The palm of a prosthetic hand is open on one side so that two servos can be put in. This cover closes it.
- Axes, from the wrist's centre at the socket's end face: x toward the back of the hand, y toward the fingers, z toward the thumb.
- Opening in the palm frame: below x = -8.8, y from 29.6 to 85.2, z below 4.7 mm.
- Outside: it fills a soft skin whose inner face continues the palm's curve.
- Fixing: two posts with M2 threads face the palm at x = -9; y, z = 57, -21 and 81, -17.
- Finger servo: flat face at x = -9.4, from y = 77 to 106, with z from -1.8 to 24.7. Its shaft is at y = 99, with 1.0 N·m at stall; closing a grip pushes the far end out of the palm.
- Thumb servo: also open toward the palm; it must not lift out. Its flat face runs from x = -21.3 at y = 69 to x = -16.7 at y = 43, with z from -8.8 to 20. Its shaft is at z = 13, also with 1.0 N·m at stall; closing the thumb pushes the far end, at z = -8.8, out of the palm.
- Both servos: each is held to the frame by two M2 screws through its ears, 34.5 mm apart. The frame's cradles end level with the flat faces, and reach 6.4 mm past the far ends and about 2 mm under the servos' bottoms.
- Windows: two of 12 x 15 mm (y, z) run through the frame and on through the cover, at y = 39.5, z = 10 and -10.
- 50 a year.

The cover is free-form outside and fits two servos inside. At 50 a year it is printed in PA12 powder.

It is a shell 3 mm thick that follows the palm's curve, with 0.4 mm between its edges and the frame. The pocket for the thumb servo's cradle thins it, to about 0.8 mm at one corner. That is its weakest spot; the cradle close behind it takes the pressure of a grip. Two 7 mm posts reach in to the frame's posts. The screw heads sit in 4.6 mm counterbores and clamp 2 mm of nylon, so nothing presses on the skin from inside.

At stall the finger servo's far end pushes outward about 18 mm from the shaft: 1.0 N·m / 0.018 m = 56 N, if the cover took all of it. A rib 3.5 mm wide stands up from the shell to meet the servo there. The thumb servo sets the main load, as the same rib meets it only about 11 mm from its shaft: 1.0 N·m / 0.011 m = 91 N. The cover couldn't hold that alone: both its screws stand 19 to 23 mm to one side of the rib, and would be prised with several times the load. So the ear screws carry each servo's torque, with 1.0 N·m / 0.0345 m = 29 N on each screw, and the cover backs them up.

Both servos' faces have 0.05 mm of clearance as drawn, but powder prints vary by 0.2 mm or more. So each cover is tried in its hand, and where the rib or the pocket keeps it off the frame's posts, that face is filed until it closes without force. Only at the thin corner is the frame's cradle filed instead, as 0.2 mm off the cover would take a quarter of its 0.8 mm there. A small gap does no harm, as the ear screws hold the servos.

The part in CadQuery (millimetres):

```python
"""Retainer."""

import math
import cadquery as cq

GLOVE_WALL, GLOVE_PLAY, CUFF_Y = 1.2, 0.1, 0.6
PALM_ROWS = [(CUFF_Y, -19.5, 19, 25, 2.2), (13, -21, 22, 25, 2.2), (27, -23, 23.5, 26, 2.3), (45, -25, 20, 29, 2.4), (64, -26, 20, 32.5, 2.5),
             (83, -23.5, 19, 35.5, 2.6), (99, -20, 19.5, 36.5, 2.7), (109, -18.5, 18, 36.5, 2.8), (117.5, -15, 15, 36, 3)]
ACROSS = (0.92, 0.73, 0.49, 0.245, 0, -0.245, -0.49, -0.73, -0.92)  # flanks and middles of the four fingers, as parts of the half breadth
THUMB_Z = 13
SERVO_FAR = 21.8
SERVO_W = 13.8
SERVO_H = 26.5
SERVO_PLAY = 0.2
CRADLE_WALL = 2
KNUCKLE_X = -2.5
KNUCKLE_Y = 99
FINGER_SERVO_Z = -1.8
THUMB_AT = (-14.5, 70.5, THUMB_Z)
THUMB_LEAN = 10
END_PLAY = 0.4
PALM_WALL = 3
PALM_TOP = 85
FOOT_Y = 23.5
FOOT_T = 6
RETAINER_X, RETAINER_Z, RETAINER_SCREWS = -9, 4.5, [(57, -21), (81, -17)]
WINDOW_Y, WINDOW_SIZE, WINDOW_Z = 39.5, (12, 15), 10
FINGER_SERVO = cq.Plane((KNUCKLE_X, KNUCKLE_Y, FINGER_SERVO_Z), (0, -1, 0), (0, 0, 1))
THUMB_SERVO = cq.Plane(THUMB_AT, (0, 0, -1), (math.sin(math.radians(THUMB_LEAN)), -math.cos(math.radians(THUMB_LEAN)), 0))


def block(x0, x1, y0, y1, z0, z1):
    return cq.Workplane(origin=(x0, y0, z0)).box(x1 - x0, y1 - y0, z1 - z0, centered=False)


def screw_rods(d, z0, z1):
    """Rods on the screw axes, from depth z0 to z1 below the retainer's face."""
    return cq.Workplane("YZ", origin=(RETAINER_X - z0, 0, 0)).pushPoints(RETAINER_SCREWS).circle(d / 2).extrude(z0 - z1)


def palm_ring(y, x0, x1, half, fullness, inset=0):
    def at(u, side):
        return cq.Vector((x0 + x1) / 2 + side * ((x1 - x0) / 2 - inset) * (1 - abs(u) ** fullness) ** (1 / fullness), y, u * (half - inset))
    return [at(1, 0), *(at(u, 1) for u in ACROSS), at(-1, 0), *(at(u, -1) for u in ACROSS[::-1])]


def palm_form(inset):
    rings = [cq.Edge.makeSpline(palm_ring(*row, inset), periodic=True, parameters=list(range(21))) for row in PALM_ROWS[1:7]]
    return cq.Workplane(obj=cq.Solid.makeLoft([cq.Wire.assembleEdges([ring]) for ring in rings]))


def retainer_room(play):
    return block(-40, RETAINER_X + play, FOOT_Y + FOOT_T + 0.3 - play, PALM_TOP + play, -40, RETAINER_Z + play)


def palm_windows():
    return (
        cq.Workplane("YZ")
        .pushPoints([(WINDOW_Y, WINDOW_Z), (WINDOW_Y, -WINDOW_Z)])
        .box(*WINDOW_SIZE, 60)
        .edges("|X")
        .fillet(4)
    )


def make_retainer():
    """The ball of the little finger: it closes the palm over the leads and bears on both servos."""
    inner = palm_form(GLOVE_WALL + GLOVE_PLAY + 1)
    retainer = (
        palm_form(GLOVE_WALL + GLOVE_PLAY)
        .cut(palm_form(GLOVE_WALL + GLOVE_PLAY + PALM_WALL))
        .intersect(retainer_room(-0.2))
        .union(block(-40, RETAINER_X - 0.2, 53, PALM_TOP - 1, 0, RETAINER_Z - 1).intersect(inner))
        .union(screw_rods(7, 0, 30).intersect(inner))
        .cut(palm_windows())
    )
    servo_room = block(-15, SERVO_FAR + 6.7, -SERVO_W / 2 - 0.05, 15, -CRADLE_WALL - SERVO_PLAY - END_PLAY, SERVO_H + 3).val()
    for servo in (THUMB_SERVO, FINGER_SERVO):
        retainer = retainer.cut(cq.Workplane(obj=servo_room.moved(servo.location)))
    return retainer.cut(screw_rods(2.4, -1, 3)).cut(screw_rods(4.6, 2, 30))


result = make_retainer()
```
